A steel junction box has an opening of 440 x 210 mm with 10 mm corners in one upright side, through which an electrician works on the terminals. We need the lid for it, 120 a year. Measured from the opening's centre, the box has ten M5 threads: at x = ±233 and ±78, each 118 mm above and below, and at x = ±233 on the centre line. A foam gasket, 3 mm thick when free, lies between box and lid and must be squeezed evenly to 2 mm, as the yard is full of cement dust. The lid also has to be earthed from inside by a lead with an M6 ring terminal, clear of the gasket. The flat around the opening allows a lid of up to 510 x 280 mm.

The gasket sets the thickness. Between screws up to 156 mm apart the lid has to press the foam without bowing, so I use 3 mm DC01 sheet and keep it flat, with no folds. It is laser-cut.

At 490 x 260 mm it overlaps the opening by 25 mm on every side. The screw line above and below then runs 13 mm outside the opening and 12 mm inside the lid's edge, so foam lies on both sides of each screw. The corners have 10 mm radii, like the opening's. The ten holes are 5.5 mm, which gives the M5 screws some play against the threads in the box.

A 6 mm hole, 150 mm to one side of the centre, takes a pressed M6 stud for the earth lead. It lies well inside the opening, clear of the foam.

The model, in CadQuery:

```python
"""Box cover."""

import cadquery as cq

CLEAR = {3: 3.4, 4: 4.5, 5: 5.5, 6: 6.6, 8: 9, 10: 11, 12: 13.5, 16: 17.5, 24: 26}


def grid(xs, ys):
    return [(x, y) for x in xs for y in ys]


COVER = (490, 260)
COVER_T = 3
COVER_SCREW_AT = grid((-233, -78, 78, 233), (-118, 118)) + grid((-233, 233), (0,))
COVER_STUD = (-150, 0)
STUD_D = 6

result = (
    cq.Workplane("XY")
    .box(*COVER, COVER_T, centered=(True, True, False))
    .edges("|Z")
    .fillet(10)
    .faces(">Z")
    .workplane(origin=(0, 0, COVER_T))
    .pushPoints(COVER_SCREW_AT)
    .hole(CLEAR[5])
    .pushPoints([COVER_STUD])
    .hole(STUD_D)
)
```
